Propane boiling in this part cools the open bath of a laboratory chiller. The bath is 150 × 150 mm inside, in stainless 304.

Datum: bath centre, floor's upper face; x right, y rearward, z up.
- Heat taken up: 580 W with the bath at 20 °C, 80 W at -20 °C.
- Both ends leave through 8.1 mm holes in the rear wall and stop at y = 110. The inlet is at x = 68.5, z = 51.5, the outlet at x = -68.5, z = 165.8. Foam behind the wall reaches y = 96.2.
- Inlet: a brazed bush, 6.6 mm in diameter, goes 6 mm in. Outlet: a copper socket of 8.1 mm goes 10 mm over it.
- Leave 45 mm free above the floor for pump inlet and probes, an opening of at least 120 mm for a hand, and 1.2 mm at the front wall for a strap.
- Coolant returns through the rear wall at x = -31, z = 86.5.
- 16 bar at standstill. Ice may form. No joints in the bath.
- 1,000 a year.

Ice and leaks decide the form. On a tube coil ice grows outward and bursts nothing, and a single length of tube has its joints behind the foam. Stainless 304 stands the coolant and can be welded where it passes the wall.

The tube is 7.94 mm with a 0.75 mm wall. Ten square turns put 5.1 m in the bath: π × 7.94 mm × 5.1 m = 0.13 m², or 4.6 kW/m² at 580 W.

The turns follow the walls and leave 129 × 132 mm open. They stand 1.23 mm off the front wall, for the strap. Corners are bent at 18 mm radius.

The turns are level on three sides and climb 12.7 mm to the next along the rear. There the return's axis falls midway between two turns, so fresh coolant flows over both. Feeding from the bottom keeps liquid in the coil when the compressor stops.

The inlet is reamed to 6.7 mm, 7 mm deep, for the bush. That leaves 0.62 mm of wall: 1.6 × 6.7 / (2 × 0.62) = 9 MPa.

The model, in build123d:

```python
"""Evaporator. It is fed at the bottom and leaves at the top, so that it keeps its liquid when the compressor stops.

The solid's origin is the centre of the inlet's end: x = 68.5, y = 110, z = 51.5 from the brief's datum, with the same axes.
The constants count from the cabinet's datum, where the bath's centre is at y = 2 and its floor at z = 286.5.
"""

from build123d import *

COIL_TUBE = 7.938
TUBE_WALL = 0.75
TANK_Y = 2
COIL_X, COIL_Y, COIL_R, COIL_PITCH, COIL_TURNS, COIL_Z = 68.5, 69.8, 18, 12.7, 10, 338
COIL_TOP = COIL_Z + COIL_PITCH * (COIL_TURNS - 1)
TAIL_Y = 112
INLET_SOCKET = 6.7
LAP = 6
CUT = Mode.SUBTRACT


def bosses(plane, at, d, length, taper=0, mode=Mode.ADD):
    with BuildSketch(plane) as outline:
        with Locations(*at):
            Circle(d / 2)
    extrude(outline.sketch, length, taper=taper, mode=mode)


def rod(start, end, d, mode=Mode.ADD):
    way = Vector(end) - Vector(start)
    bosses(Plane(start, z_dir=way), [(0, 0)], d, way.length, mode=mode)


def pipe(path, d, bore):
    with BuildSketch(Plane(path @ 0, z_dir=path % 0)) as section:
        Circle(d / 2)
        Circle(bore / 2, mode=CUT)
    sweep(section.sketch, path)


def centre_line(run, radius):
    """The run with rounded corners, from its own start."""
    points = [Vector(p) - Vector(run[0]) for p in run]
    with BuildLine(mode=Mode.PRIVATE) as path:
        FilletPolyline(*points, radius=radius) if len(points) > 2 else Line(*points)
    return path.wire()


def inward(run, length):
    """The point of a run that lies a length in from its start."""
    return Vector(run[0]) + (Vector(run[1]) - Vector(run[0])).normalized() * length


COIL_CORNERS = [(u * COIL_X, TANK_Y + v * COIL_Y, COIL_Z + k * COIL_PITCH) for k in range(COIL_TURNS) for u, v in ((1, 1), (1, -1), (-1, -1), (-1, 1))]
COIL_RUN = [(COIL_X, TAIL_Y, COIL_Z), *COIL_CORNERS[1:-1], (-COIL_X, TAIL_Y, COIL_TOP)]  # level on three sides, climbing along the rear wall
run = COIL_RUN
d = COIL_TUBE
radius = COIL_R
socket = INLET_SOCKET
depth = LAP + 1

with BuildPart() as part:
    pipe(centre_line(run, radius), d, d - 2 * TUBE_WALL)
    rod((0, 0, 0), inward(run, depth) - Vector(run[0]), socket, CUT)

result = part.part
```
